One shaft carries everything that turns in this servo motor. Measure z rearward from the flange face.
- Output end: 24 h6, plain, z = -55 to -5.
- Lip seal for 30 mm, z = -2.5 to 4.5.
- Ball bearings: 30 mm bore at 6.5 to 22.5, which locates the shaft both ways; 20 mm bore at 137.5 to 151.5.
- Rotor cores, 36 mm bore, at 32 to 92, with a 4.5 mm ring at each end; 10 × 8 × 56 key.
- Brake hub, 25 mm bore, at 117.5 to 133.5; 8 × 7 × 14 key and a retaining ring behind it.
- Coupling hub, 6 mm bore with a flat 2.5 mm off the axis, at 152.5 to 157.5. The shaft's tip centres a slider 2 mm beyond it.

Loads: 980 N across the output tip, 490 N along it, 42 N m peak, 12 N m from the brake. Cores, hubs and rear bearing go on from the rear. Yearly need: 6,000.

The seats set most diameters, so the work lies in their order and finish. From a 39 mm collar at z = 22.5 to 27.5 the shaft only steps down toward the rear: 36, 30, 25, 20 and 6 mm. Each piece passes the seats behind its own. The collar also stops the front bearing; a retaining ring in a 28.6 mm groove holds its other side.

I turn it from C45 bar, mill the key seats and the flat, harden the seal track and grind the seats between centres, which stay in both ends.

The weakest place is the 24 mm step at z = -5. There 980 N × 50 mm bends it at 36 MPa and 42 N m twists it at 15 MPa, together 45 MPa. The shaft turns under the side load, so the bending reverses every turn and fatigue sets the limit, not yield: some 200 MPa for machined C45. Three times 45 MPa, for the sharp corner, is 135 MPa, which leaves a margin of about 1.5 even if the peak torque reversed every turn too.

The core seat is 36.04 mm for a press fit. The hub seat is 24.98 mm, a slip fit, since the key drives the hub.

The model, in CadQuery:

```python
"""Shaft."""

from math import sqrt
import cadquery as cq

BRACKET_L = 18
FRAME_L = 80.5
MIDDLE_L = 28
LEAD_IN = 0.5
STACK_AT = 32
SHEET_T = 0.5
SHEETS = 120
CORE_BORE = 36
BALANCE_T = 4.5
ROTOR_KEY, HUB_KEY = (10, 8, 56, 5), (8, 7, 14, 4)  # DIN 6885 A: width, height, length, depth in the shaft
PRESS = 0.04
JOURNAL_PRESS = 0.01
BOND_PLAY = 0.02
SHAFT_D, SHAFT_OUT, SHAFT_USABLE = 24, 55, 50
FRONT_BEARING = (30, 62, 16)
REAR_BEARING = (20, 47, 14)
FRONT_BEARING_AT = 6.5
SHAFT_RING, HUB_RING = (28.6, 1.5, 1.6), (23.9, 1.2, 1.3)  # DIN 471: groove, thickness, groove width
COLLAR_D, NECK_D, HUB_SEAT_D, TAIL_D, TAIL_FLAT, TAIL_NECK, TAIL_PILOT, TAIL_LEAD = 39, 30, 25, 6, 2.5, 0.5, 2, 0.6
REAR_BEARING_AT = 11
BRAKE_HUB_AT, BRAKE_HUB_L = 117.5, 16
COUPLING_HUB_L = 5
FRAME_AT = BRACKET_L
MIDDLE_AT = FRAME_AT + FRAME_L
REAR_AT = MIDDLE_AT + MIDDLE_L
STACK_L = SHEETS * SHEET_T
STACK_END = STACK_AT + STACK_L
JOURNAL_AT = REAR_AT + REAR_BEARING_AT
TAIL_AT = JOURNAL_AT + REAR_BEARING[2] + LEAD_IN
COUPLING_AT = TAIL_AT + TAIL_NECK
SHAFT_END = COUPLING_AT + COUPLING_HUB_L + TAIL_PILOT  # its tip keeps the slider on the axis


def half_section(points):
    """A closed outline of (radius, z) for revolving."""
    return cq.Workplane("XZ").polyline(points).close()


def groove(r0, r1, z0, z1):
    return half_section([(r0, z0), (r1, z0), (r1, z1), (r0, z1)]).revolve(360, (0, 0), (0, 1))


def tail_flat(z0, z1):
    """The flat that drives a coupling hub."""
    return cq.Workplane("XY", origin=(TAIL_FLAT, 0, z0)).box(TAIL_D, TAIL_D, z1 - z0, centered=(False, True, False))


BEARING_END = FRONT_BEARING_AT + FRONT_BEARING[2]
CORE_SEAT_AT, CORE_SEAT_END = STACK_AT - BALANCE_T, STACK_END + BALANCE_T
SHAFT_STEPS = [(SHAFT_D, -SHAFT_OUT, SHAFT_USABLE - SHAFT_OUT), (FRONT_BEARING[0] + JOURNAL_PRESS, SHAFT_USABLE - SHAFT_OUT, BEARING_END), (COLLAR_D, BEARING_END, CORE_SEAT_AT),
               (CORE_BORE + PRESS, CORE_SEAT_AT, CORE_SEAT_END + 1), (NECK_D, CORE_SEAT_END + 1, BRAKE_HUB_AT), (HUB_SEAT_D - BOND_PLAY, BRAKE_HUB_AT, JOURNAL_AT),
               (REAR_BEARING[0] + JOURNAL_PRESS, JOURNAL_AT, TAIL_AT), (TAIL_D, TAIL_AT, SHAFT_END)]
SHAFT_END_CHAMFER, CENTRE_D, TAIL_CENTRE_D = 1, 5, 2.5
KEY_SEATS = [(ROTOR_KEY, CORE_BORE, STACK_AT + STACK_L / 2), (HUB_KEY, HUB_SEAT_D, BRAKE_HUB_AT + BRAKE_HUB_L / 2)]
SHAFT_GROOVE = (SHAFT_RING[0] / 2, FRONT_BEARING_AT - SHAFT_RING[2], FRONT_BEARING_AT)
HUB_GROOVE = (HUB_RING[0] / 2, BRAKE_HUB_AT + BRAKE_HUB_L, BRAKE_HUB_AT + BRAKE_HUB_L + HUB_RING[2])


def shaft_contour():
    """Each step has a lead-in on its open side."""
    points = []
    for k, (d, z0, z1) in enumerate(SHAFT_STEPS):
        r, lead = d / 2, SHAFT_END_CHAMFER if k == 0 else LEAD_IN if d > 10 else TAIL_LEAD
        points += [(r - lead, z0), (r, z0 + lead)] if k == 0 or SHAFT_STEPS[k - 1][0] < d else [(r, z0)]
        points += [(r, z1 - lead), (r - lead, z1)] if k == len(SHAFT_STEPS) - 1 or SHAFT_STEPS[k + 1][0] < d else [(r, z1)]
    return points


shaft = half_section([(0, CENTRE_D / 2 * sqrt(3) - SHAFT_OUT), (CENTRE_D / 2, -SHAFT_OUT), *shaft_contour(),
                      (TAIL_CENTRE_D / 2, SHAFT_END), (0, SHAFT_END - TAIL_CENTRE_D / 2 * sqrt(3))]).revolve(360, (0, 0), (0, 1))
for root, z0, z1 in (SHAFT_GROOVE, HUB_GROOVE):
    shaft = shaft.cut(groove(root, COLLAR_D / 2, z0, z1))
for (width, _, length, depth), d, z in KEY_SEATS:
    shaft = shaft.cut(cq.Workplane("YZ", origin=(d / 2 - depth, 0, z)).slot2D(length, width, 90).extrude(depth + 1))
shaft = shaft.cut(tail_flat(COUPLING_AT, SHAFT_END))

result = shaft
```
